Please design the palm-side half of a nail nipper: jaw, half the joint, and handle. The pivot axis is the origin, jaws toward -x. Your handle lies toward -y, your jaw toward +y, your lap below z = 0.

- Other half: its lap lies above z = 0, out to 8.8 mm from the pivot; its shoulders stand at 9.2 mm. It opens 13°, where laps and shoulders meet flat. Head faces: z = ±2.75.
- Edges meet on y = 0 from x = -28.5 to -15.6, at the underside, dropping on an 80 mm radius from x = -15.
- Rivet: 4 mm, flush 90° heads of 5.3 mm.
- Return spring: 1.2 mm wire, hooked ends 4.4 mm tall. They turn at (44.1, -17.6), pointing up, and (41.2, -19.3), pointing down, reaching z = ±4.8. Its legs leave toward +y.

The palm presses with up to 300 N at x = 62. Damp, wiped with alcohol. 100,000 a year.

The half must hold an edge, resist rust and stay straight under 300 N. At the neck, about 13.5 mm behind the pivot, the section is roughly 4.5 × 5.5 mm and sees 300 × 48.5 N mm, or some 780 MPa. That calls for hardened 420 stainless. Drop forging gives a thin neck and a grip 11.6 mm tall in one piece; head and lap are then milled and ground.

The edge is a 45° wedge at the underside, with a hollow above it for the clipping. Behind the heel the jaw stands back 0.8 mm, so nothing else touches first.

The upper spring hole lies inside the line of the bow, so a boss rises about 4 mm from the handle to hold it. A 25 mm disc cutter slots the boss 4.6 mm wide, which lets the 4.4 mm hooks in upright. The holes are 1.25 mm. Flat 1.8 mm mouths give the drill a square start, and their floors at z = ±4.55 leave 2.25 mm of bearing.

The part in FreeCAD (millimetres):

```python
"""Spring half."""

import FreeCAD as App
import Part
from FreeCAD import Vector
from math import atan, atan2, cos, hypot, pi, radians, sin, sqrt, tan

HEAD_T = 5.5
HEAD_END = (11.5, 6.8)  # where the flat side of the head runs out into the neck
RUN_OUT_R = 6
LAP_R = 8.8  # a lap ends here, before and behind the pivot
LAP_CORNER_Y = 6.7
SHOULDER_R = 9.2
LAP_PLAY = 0.005  # an oil film: the rivet draws the laps together
CROTCH_Y = 0.6
CORNER_R = 1.7  # inside corners of the outline
OPENING = 13  # degrees, until the front shoulders meet the laps
FLAT_END = 20  # the flat faces have run out of the neck by here
JAW_ROOT = (-9, 6.4)
TIP_X = -28.5
TIP_W = 0.6
HEEL_X = -15  # the bevels run from here to the tip
EDGE_END = HEEL_X - 0.6  # the edges meet up to here, so that only ground metal touches
EDGE_R = 80  # edges and backs curve down toward the tip, to the shape of a nail
EDGE_SWEEP = 11  # degrees of that curve, which runs out past the tip
EDGE_CENTRE_Z = -HEAD_T / 2 - EDGE_R
RELIEF = 0.8  # each jaw stands back behind its heel
BEVEL = 45
SLOPE_X = -10  # the tops of the jaws fall from here toward the tip
SLOPE = 10
EDGE_LAND = 0.3  # the hollow is milled this far above the edge, then the bevel is ground
PLAIN_FACE = [(24, 6.2, 40), (39.3, 17.8, 3), (43.3, 14, 2.6), (57, 23.4, 18), (70, 23.3, 60), (89, 19.5, 0)]
NECK = [(8, 0.4, 7.9, 3.8), (12, 1.8, 8.1, 3.6), (16, 3.2, 9, 3), (20, 4.8, 10.7, 2.7)]
PLAIN_ROWS = NECK + [
    (26, 7.9, 13.9, 3.2), (32, 11.6, 17.8, 3.9), (38, 13.6, 21.8, 4.8),
    (44, 14, 25.2, 5.6), (50, 17.6, 27.2, 5.8), (56, 21.4, 27.8, 5.5), (62, 23, 27.9, 5.2),
    (68, 23, 27.4, 4.7), (74, 22.3, 26.2, 4), (80, 21.2, 24.3, 3.2), (84, 20.4, 22.6, 2.6),
    (86, 20, 21.5, 1.9), (87, 19.8, 20.7, 0.9)]
CROWN = 0.1  # the highest line lies this far across a row
DOME = [(0, 1), (0.8, 1), (1.2, 0.85)]  # control points from the crown outward, as shares of the dome's depth and height
FACE_REACH = 1.8  # the body runs this far past a row's inner y, and the inner face trims it
DRAFT = 5
MID_Z = max(row[3] for row in PLAIN_ROWS)
RIVET_HEAD_D = 5.3
BORE_D = 4
UPPER_HOLE = (44.1, -17.6)
HOLE_OFFSET = 3.3
SQUARE_ANGLE = 120  # from +x: the loop would stand square to the line between the holes
LOWER_HOLE = (UPPER_HOLE[0] + HOLE_OFFSET * cos(radians(SQUARE_ANGLE + 90)),
              UPPER_HOLE[1] + HOLE_OFFSET * sin(radians(SQUARE_ANGLE + 90)))
HOLE_D = 1.25
HOLE_MOUTH_D = 1.8  # a flat mouth, which gives the drill a square start
MOUTH_Z = 4.55  # its floor
SLOT_W = 4.6  # takes a hooked end upright; pinched, the legs pass side by side
SLOT_R = 12.5
SLOT_CENTRE = (47, -9.5)
SIDE_SLOPE = (HEAD_END[1] - JAW_ROOT[1]) / (HEAD_END[0] - JAW_ROOT[0])


def head_side(x):
    """Half the width of the head at x."""
    return JAW_ROOT[1] + (x - JAW_ROOT[0]) * SIDE_SLOPE


def polygon(points):
    """An open run of straight lines in the XY plane."""
    return Part.makePolygon([Vector(*p) for p in points])


def sagitta_arc(start, end, sagitta):
    """An arc in the XY plane that bulges to the left of its chord, or to the right if sagitta is negative."""
    start, end = Vector(*start), Vector(*end)
    chord = end - start
    left = Vector(-chord.y, chord.x, 0).normalize()
    return Part.Arc(start, (start + end) * 0.5 + left * sagitta, end).toShape()


def outline(face, outside):
    """A prism on the outline of a half whose handle lies toward +y, open to the handle's back as far as outside."""
    lap_corner = (sqrt(LAP_R**2 - LAP_CORNER_Y**2), -LAP_CORNER_Y)
    crotch = (sqrt(LAP_R**2 - CROTCH_Y**2), CROTCH_Y)
    # The stop face lies flat on the other half's shoulder when the jaws are wide open.
    stop = radians(OPENING)
    stop_y = head_side(-LAP_R)
    stop_outer = (-(SHOULDER_R - stop_y * sin(stop)) / cos(stop), stop_y)
    stop_inner = (-LAP_R, (SHOULDER_R - LAP_R * cos(stop)) / sin(stop))
    # The back of the jaw leaves its root in line with the side of the head.
    run, rise = JAW_ROOT[0] - TIP_X, JAW_ROOT[1] - TIP_W
    jaw_sagitta = hypot(run, rise) / 2 * tan((atan2(rise, run) - atan(SIDE_SLOPE)) / 2)
    # A quarter turn from the side of the head into the neck
    run_out = atan2(HEAD_END[1] - stop_y, HEAD_END[0] - stop_outer[0]) + pi / 4
    run_out_chord = RUN_OUT_R * sqrt(2)
    neck = (HEAD_END[0] + run_out_chord * cos(run_out), HEAD_END[1] + run_out_chord * sin(run_out))
    jaw_root = (JAW_ROOT[0], -JAW_ROOT[1])
    tip = (TIP_X, -TIP_W)
    wire = Part.Wire([
        polygon([c[:2] for c in face[::-1]] + [crotch]),
        Part.Arc(Vector(*crotch), Vector(LAP_R, 0, 0), Vector(*lap_corner)).toShape(),
        polygon([lap_corner, jaw_root]),
        sagitta_arc(jaw_root, tip, jaw_sagitta),
        polygon([
            tip,
            (TIP_X, 0),
            (EDGE_END, 0),
            (EDGE_END + 3 * RELIEF, -RELIEF),
            (-LAP_R, -RELIEF),
            stop_inner,
            stop_outer,
            HEAD_END,
        ]),
        sagitta_arc(HEAD_END, neck, -RUN_OUT_R * (1 - cos(pi / 4))),
        polygon([neck, (neck[0], outside), (face[-1][0], outside), face[-1][:2]]),
    ])
    wire.translate(Vector(0, 0, -2 * MID_Z))
    prism = Part.Face(wire).extrude(Vector(0, 0, 4 * MID_Z))
    corners = face[:-1] + [(*crotch, CORNER_R), (-LAP_R, -RELIEF, CORNER_R)]
    for x, y, r in corners:
        corner = Vector(x, y, 0)
        edge = min(prism.Edges, key=lambda e: e.CenterOfMass.distanceToPoint(corner))
        prism = prism.makeFillet(r, [edge])
    return prism


def bezier(x, points):
    """A Bezier edge across the handle at x, from control points (y, z)."""
    curve = Part.BezierCurve()
    curve.setPoles([Vector(x, y, z) for y, z in points])
    return curve.toShape()


def handle(rows):
    """The body of a handle, domed outside, before its inner face is trimmed."""
    sections = []
    for x, inner, outer, high in rows:
        crown = inner + CROWN * (outer - inner)
        dome = outer - crown
        parting = inner - FACE_REACH
        lean = parting + high * tan(radians(DRAFT))
        upper = [(crown + across * dome, up * high) for across, up in DOME]
        sections.append(Part.Wire([
            bezier(x, upper + [(y, -z) for y, z in upper[::-1]]),
            bezier(x, [(crown, -high), (lean, -high), (lean, -0.9 * high), (parting, 0)]),
            bezier(x, [(parting, 0), (lean, 0.9 * high), (lean, high), (crown, high)]),
        ]))
    return Part.makeLoft(sections, True, False, False, 8)


def half(face, rows):
    """A half with its handle toward +y and its lap on top."""
    outside = max(row[2] for row in rows) + 1
    head = Part.makeBox(
        HEAD_END[0] - TIP_X, 3 * HEAD_END[1], 2 * HEAD_T,
        Vector(TIP_X - 2, -1.5 * HEAD_END[1], -HEAD_T),
    )
    # Lap: a straight shoulder in front, a round one behind
    wire = Part.Wire([
        Part.Arc(Vector(0, -SHOULDER_R, 0), Vector(SHOULDER_R, 0, 0), Vector(0, SHOULDER_R, 0)).toShape(),
        polygon([(0, SHOULDER_R), (-SHOULDER_R, SHOULDER_R), (-SHOULDER_R, -SHOULDER_R), (0, -SHOULDER_R)]),
    ])
    wire.translate(Vector(0, 0, LAP_PLAY / 2))
    lap = Part.Face(wire).extrude(Vector(0, 0, -MID_Z))
    return handle(rows).fuse(head).common(outline(face, outside)).cut(lap)


def head_waste():
    """What is ground and milled off both heads: the faces above and below, the bevels, and a cone at their heel."""
    wide = 2 * HEAD_T / tan(radians(BEVEL))
    top, front = HEAD_T / 2, TIP_X - 2
    sweep = radians(EDGE_SWEEP)
    side = -3 * HEAD_T
    across = Vector(0, 6 * HEAD_T, 0)

    above = Part.Face(Part.makePolygon([
        Vector(FLAT_END, side, 2 * HEAD_T),
        Vector(FLAT_END, side, top),
        Vector(SLOPE_X, side, top),
        Vector(front, side, top - (SLOPE_X - front) * tan(radians(SLOPE))),
        Vector(front, side, 2 * HEAD_T),
        Vector(FLAT_END, side, 2 * HEAD_T),
    ])).extrude(across)

    heel_point = Vector(HEEL_X, side, -top)
    edge_middle, edge_end = [
        Vector(HEEL_X - EDGE_R * sin(a), side, EDGE_CENTRE_Z + EDGE_R * cos(a)) for a in (sweep / 2, sweep)
    ]
    below = Part.Face(Part.Wire([
        Part.makePolygon([Vector(FLAT_END, side, -top), heel_point]),
        Part.Arc(heel_point, edge_middle, edge_end).toShape(),
        Part.makePolygon([
            edge_end,
            Vector(front, side, -2 * HEAD_T),
            Vector(FLAT_END, side, -2 * HEAD_T),
            Vector(FLAT_END, side, -top),
        ]),
    ])).extrude(across)

    bevels = Part.Face(Part.makePolygon([
        Vector(HEEL_X, 0, -HEAD_T / 2),
        Vector(HEEL_X, wide, 1.5 * HEAD_T),
        Vector(HEEL_X, -wide, 1.5 * HEAD_T),
        Vector(HEEL_X, 0, -HEAD_T / 2),
    ])).revolve(Vector(HEEL_X, 0, EDGE_CENTRE_Z), Vector(0, -1, 0), EDGE_SWEEP)

    heel = Part.makeCone(0, HEAD_T, HEAD_T, Vector(HEEL_X, 0, EDGE_LAND - HEAD_T / 2))
    return above.multiFuse([below, bevels, heel])


part = half(PLAIN_FACE, PLAIN_ROWS).rotated(Vector(0, 0, 0), Vector(1, 0, 0), 180).cut(head_waste())

underside = Vector(0, 0, -HEAD_T / 2)
part = part.cut(Part.makeCylinder(BORE_D / 2, HEAD_T, underside))
part = part.cut(Part.makeCone(RIVET_HEAD_D / 2, 0, RIVET_HEAD_D / 2, underside))

part = part.cut(Part.makeCylinder(SLOT_R, SLOT_W, Vector(*SLOT_CENTRE, -SLOT_W / 2)))

for hole, way in ((UPPER_HOLE, 1), (LOWER_HOLE, -1)):
    drill = Part.makeCylinder(HOLE_D / 2, 2 * MID_Z, Vector(*hole, 0), Vector(0, 0, way))
    mouth = Part.makeCylinder(HOLE_MOUTH_D / 2, MID_Z, Vector(*hole, way * MOUTH_Z), Vector(0, 0, way))
    part = part.cut(drill).cut(mouth)

result = part.removeSplitter()
Part.show(result)
```
